- Carries the push of an air piston, up to 5.4 kN, into oil that it traps and raises to 110 bar.
- Datum: the piston's underside at its centre, at rest. Travel is down, 121 mm at most.
- Above the datum: piston 11 mm thick, hole Ø14, with a 2 mm O-ring in the hole at 4 to 6.65; then a 2.5 mm washer and an M12 locking nut 14.4 high. The cap leaves 34.5 mm.
- Below it, fixed: a Ø25 bush at 122 to 132, a wiping seal at 134 to 138, a Ø4 oil feed centred at 142 and a pressure seal at 147 to 152.5.
- At rest the feed must be open to the oil below; the oil must be trapped after about 11 mm.
- At full travel a Ø27 pocket's floor is 141.5 below the piston.
- A million cycles; 1,500 a year.

The tip has to sit in a narrow band: high enough to open the feed at rest and to miss the pocket's floor, low enough to seal early. At 141 mm it uncovers 3 mm of the feed hole and stays 0.5 mm off the floor.

The running face slides through a bush and two seals for a million cycles, so I use C45, induction hardened and ground to 24.92 mm. Chrome of 25 µm brings it to 24.97, and then it is polished. The tip tapers for 2 mm at 20° and is blended, since it enters the pressure seal on every stroke.

A shoulder takes the push. Above it a Ø13.94 stem seals in the piston, ending 0.5 mm below the piston's top so that the nut clamps the piston and not the stem. The stem tapers down to the M12 thread to spare the O-ring. Two flats, 22 mm across, hold the plunger while the nut is tightened. They are 10 mm long, and stop 3 mm short of the wiping seal at full travel.

CAD program (OpenSCAD, mm):

```openscad
// Plunger.

$fn = 96;

PLUNGER_D = 25;
LEAD_IN = 1;
// on each edge that a seal is pushed over
RAMP_L = 2;
RAMP_ANGLE = 20;
RAMP = RAMP_L * tan(RAMP_ANGLE);
SPIGOT_H = 2.5;
SPIGOT_PLAY = 0.06;
CHROME_PLAY = 0.08;  // f7 once 25 um of chrome are on
FLANGE_T = 24;
HOUSING_H = 19.5;
OIL_BARREL_L = 63.5;
BARREL_SINK = 8;
ROD_OUT = 11.5;
RELIEF_W = 3.15;
RELIEF_DEPTH = 1.1;
BOLT_SET = 23;
BLEED_Z = 38.5;
HEIGHT = 321;
CAP_T = 33;
BUFFER_T = 3;
BUFFER_SINK = 2;
AIR_PISTON_T = 12;
AIR_PISTON_DISH = 1;
STEM_D = 14;
STEM_THREAD = 12;
STEM_THREAD_L = 20;
STEM_L = AIR_PISTON_T - AIR_PISTON_DISH - 0.5;
PLUNGER_AF = 22;
FLATS_L = 10;
TIP_BLEND = 4;
FLANGE_Z = ROD_OUT + BOLT_SET;
HOUSING_Z = FLANGE_Z + FLANGE_T;
OIL_BARREL_Z = HOUSING_Z + HOUSING_H;
OIL_PISTON_Z = OIL_BARREL_Z + OIL_BARREL_L;
BLOCK_Z = OIL_PISTON_Z - BARREL_SINK;
CAP_Z = FLANGE_Z + HEIGHT - CAP_T;
BUFFER_Z = CAP_Z + SPIGOT_H + BUFFER_SINK - BUFFER_T;
AIR_PISTON_Z = BUFFER_Z - AIR_PISTON_T;
PLUNGER_L = AIR_PISTON_Z + AIR_PISTON_DISH - BLOCK_Z - BLEED_Z;

r = (PLUNGER_D - CHROME_PLAY) / 2;
stem = STEM_D - SPIGOT_PLAY;
taper = (stem - STEM_THREAD) / 2 * RAMP_L / RAMP;
relief_r = STEM_THREAD / 2 - RELIEF_DEPTH;
thread_end = STEM_L + STEM_THREAD_L;
blend_z = RAMP_L - PLUNGER_L + TIP_BLEND * tan(RAMP_ANGLE / 2);
blend_steps = 8;

// Two spanner flats, from z upward.
module spanner_flats(across, z, h) {
    for (x = [-across, across])
        translate([x - across / 2, -across, z])
            cube([across, 2 * across, h]);
}

// the tip leads into the pressure seal, the stem into its O-ring
module side() {
    polygon(concat(
        [[0, -PLUNGER_L], [r - RAMP, -PLUNGER_L]],
        [for (i = [0 : blend_steps])
            let (a = -RAMP_ANGLE * (1 - i / blend_steps))
            [r - TIP_BLEND + TIP_BLEND * cos(a), blend_z + TIP_BLEND * sin(a)]],
        [
            [r, 0],
            [stem / 2, 0],
            [stem / 2, STEM_L - taper],
            [STEM_THREAD / 2, STEM_L],
            // thread relief
            [relief_r, STEM_L],
            [relief_r, STEM_L + RELIEF_W],
            [STEM_THREAD / 2, STEM_L + RELIEF_W],
            [STEM_THREAD / 2, thread_end - LEAD_IN],
            [STEM_THREAD / 2 - LEAD_IN, thread_end],
            [0, thread_end]
        ]
    ));
}

module plunger() {
    difference() {
        rotate_extrude() side();
        spanner_flats(PLUNGER_AF, -FLATS_L, FLATS_L + 0.01);
    }
}

plunger();
```
